- White outer skin for half of a round lamp column, with an opening for two upright tubes.
- Datum: column axis at floor level; angles from the middle of the opening.
- Inner frame: curved lands of radius 123, from 32° to 43° on both sides, full height, with M3 threads at ±38.5° and heights 345, 668, 824.5 and 981.
- Foot of the column at height 330; underside of the head plate at 1,255.
- Lamp bay behind: walls at ±32°, from height 430 to 1,220.
- A narrow lamp bay, 48 wide, must stay open between the two halves on each side.
- Load: a hand wiping with 30 N.
- Skin within 128 of the axis.
- 400 a year.

Each half is one sheet of 5052, laser-cut flat with its opening, edges brushed, then rolled from one long edge to the other and powder coated. Two equal halves need one program.

The shell has an outer radius of 125 and spans 158°, which leaves the 48 mm side bays open. It stops 0.8 mm below the head plate. The opening is 140 × 790, with its edges at ±34°, just outside the bay walls. Its 35 mm corners avoid sharp notches where the sheet is rolled.

The lands end at 43°, so the outer 79 mm of arc is free. With 30 N spread over 300 mm of height, 2 mm of aluminium gives about 0.35 mm there. At 1.5 mm thick it would be 0.8 mm, which a hand would feel.

Eight 3.4 mm holes match the lands.

CAD program (FreeCAD, mm):

```python
"""Column shell. Half of the white column, with the opening of a bay."""

from math import cos, radians, sin

import FreeCAD as App
import Part
from FreeCAD import Vector

EDGE_BREAK = 0.3  # sheets too large to tumble are brushed, which breaks their cut edges
SLOT_Z0 = 241
COLUMN_R = 125
SHELL_T = 2
SEAM_Z = 1255
SHELL_GAP = 0.8
BAY_Z0, BAY_Z1, BAY_ANGLE, BAY_CORNER = 430, 1220, 34, 35
SIDE_BAY_ANGLE = 11
TRIM_Z0 = 638
TRIM_Z1 = 1011
TRIM_ANGLE = 43
BORE_R = COLUMN_R - SHELL_T
FOOT_T = 8
PILLAR_H = 73
TOP_Z, TOP_T = SLOT_Z0 + PILLAR_H, 8
FOOT_Z = TOP_Z + TOP_T
SPINE_Z = FOOT_Z + FOOT_T
CLEAR = {3: 3.4, 4: 4.5, 5: 5.5, 6: 6.6, 8: 9}


def rim_point(radius, angle):
    """On a circle about the column's axis, so many degrees from +y toward +x."""
    return radius * sin(radians(angle)), radius * cos(radians(angle))


SIDES = (1, -1)  # left, right
TRIM_MID = (BAY_ANGLE + TRIM_ANGLE) / 2
TRIM_SCREW_ZS = (TRIM_Z0 + 30, (TRIM_Z0 + TRIM_Z1) / 2, TRIM_Z1 - 30)
SHELL_SCREW_Z = SPINE_Z + 15


def radial_hole(angle, z, d):
    """A cutter through the column's wall, square to it."""
    start = Vector(*rim_point(BORE_R - 3, angle), z)
    return Part.makeCylinder(d / 2, SHELL_T + 6, start, Vector(*rim_point(1, angle), 0))


def sector(r0, r1, a0, a1, z):
    """Part of a ring about the column's axis, between two angles from +y."""
    inner, outer = [
        [Vector(*rim_point(radius, a), z) for a in (a0, (a0 + a1) / 2, a1)]
        for radius in (r0, r1)
    ]
    return Part.Face(Part.Wire([
        Part.Arc(*inner).toShape(),
        Part.makeLine(inner[2], outer[2]),
        Part.Arc(*reversed(outer)).toShape(),
        Part.makeLine(outer[0], inner[0]),
    ]))


def rounded_window(half_width, y, z0, z1, r):
    """An upright rectangle with round corners, drawn at y."""
    corners = []
    for x, z, start in (
        (half_width - r, z1 - r, 0),
        (r - half_width, z1 - r, 90),
        (r - half_width, z0 + r, 180),
        (half_width - r, z0 + r, 270),
    ):
        corners.append([
            Vector(x + r * cos(radians(a)), y, z + r * sin(radians(a)))
            for a in (start, start + 45, start + 90)
        ])
    edges = []
    for i, corner in enumerate(corners):
        edges.append(Part.makeLine(corners[i - 1][2], corner[0]))
        edges.append(Part.Arc(*corner).toShape())
    return Part.Wire(edges)


def toward_axis(outline):
    """An outline carried through the column's wall with its edges square to the wall."""
    sections = []
    for k in (0.7, 1.3):
        matrix = App.Matrix()
        matrix.scale(k, k, 1)
        sections.append(outline.transformGeometry(matrix))
    return Part.makeLoft(sections, True, True)


width, depth = rim_point(COLUMN_R, BAY_ANGLE)
window = rounded_window(width, depth, BAY_Z0, BAY_Z1, BAY_CORNER)

shell = sector(BORE_R, COLUMN_R, SIDE_BAY_ANGLE - 90, 90 - SIDE_BAY_ANGLE, SPINE_Z).extrude(
    Vector(0, 0, SEAM_Z - SPINE_Z - SHELL_GAP)
)
shell = shell.cut(toward_axis(window))

# the cut edges are those around the sheet's inner and outer faces
rims = [e for face in shell.Faces if isinstance(face.Surface, Part.Cylinder) for e in face.Edges]
shell = shell.makeFillet(EDGE_BREAK, rims)

shell = shell.cut([
    radial_hole(s * TRIM_MID, z, CLEAR[3])
    for s in SIDES
    for z in (SHELL_SCREW_Z, *TRIM_SCREW_ZS)
])

result = shell
Part.show(result)
```
